The head of a bench bag sealer is a box, 540 long, 245 deep and 132 high. This is its front, which carries the operating panel. Zero is the middle of the lower front edge.

- Panel: 256 x 113 mm, centred 128 to the right and 66.5 up. Four M3 screws hold it, 117.5 either side of its centre and 46 above and below. Its switches reach through the wall between 19 and 238 mm to the right, and 28 to 108 up.
- The box stands on a 5 mm plate. Two M4 screws come up through it, 200 mm left and right, 10 mm behind the front. When the machine is lifted each carries 75 N.
- The end walls are welded on behind. A lid lies level with the top, behind a rim up to 17 mm deep.
- Screws must go in from outside only.
- Indoor, wiped daily; 1,500 a year.

The wall is a channel of 1.2 mm DC01, laser cut, folded and powder coated, with a 17 mm lip along top and bottom. The lips stiffen a 540 mm sheet, give the lid its rim and take the screws from the plate.

Instead of a hole for each switch there is one window, 224 x 84 mm with 4 mm corners. It clears everything behind the panel by at least 1 mm, and the panel hides it. Changing a switch then doesn't change the wall.

Thin sheet can't hold a thread, and nobody can reach a loose nut in the closed box. So the holes are for clinch nuts: four of 4.2 mm for M3 round the window, and two of 5.4 mm for M4 in the lower lip.

Lifting bends that lip over about 7.6 mm. If 30 mm of its length shares the 75 N, that is 570 / 7.2 = 79 MPa, which DC01 stands.

The part in OpenSCAD (millimetres):

```openscad
// Front wall.

$fn = 96;

// shank diameters of the clinch nuts
CLINCH_3 = 4.2;
CLINCH_4 = 5.4;
THIN = 1.2;
HEAD_L = 540;
HEAD_H = 132;
FLOOR = 390;
LIP = 17;
HOUSING_BOLTS = [for (x = [-200, 200]) [x, 10]];
PANEL_AT = [128, 456.5];
PANEL_SCREWS = [for (x = [-117.5, 117.5], y = [-46, 46]) [x, y]];  // from the panel's centre

panel = [PANEL_AT[0], PANEL_AT[1] - FLOOR];
eps = 0.01;

// Sheet channel, open towards +y, with an inside radius of THIN in each bend.
module channel(length) {
    rotate([90, 0, 90])
        linear_extrude(length, center = true)
            intersection() {
                square([LIP, HEAD_H]);
                difference() {
                    offset(r = 2 * THIN) bend_centres();
                    offset(r = THIN) bend_centres();
                }
            }
}

// Has its left corners on the bend axes and runs out past the lips.
module bend_centres() {
    translate([2 * THIN, 2 * THIN])
        square([LIP, HEAD_H - 4 * THIN]);
}

// Cuts a 2D shape, drawn in x and z, through the upright sheet.
module through_wall() {
    translate([0, THIN + eps, 0])
        rotate([90, 0, 0])
            linear_extrude(THIN + 2 * eps)
                children();
}

// behind the panel
module window() {
    through_wall()
        translate(panel + [1, 2.5])
            offset(r = 4) offset(delta = -4)
                square([224, 84], center = true);
}

module panel_screws() {
    through_wall()
        for (p = PANEL_SCREWS)
            translate(panel + p)
                circle(d = CLINCH_3);
}

module housing_bolts() {
    for (p = HOUSING_BOLTS)
        translate([p[0], p[1], -eps])
            cylinder(d = CLINCH_4, h = THIN + 2 * eps);
}

difference() {
    channel(HEAD_L);
    window();
    panel_screws();
    housing_bolts();
}
```
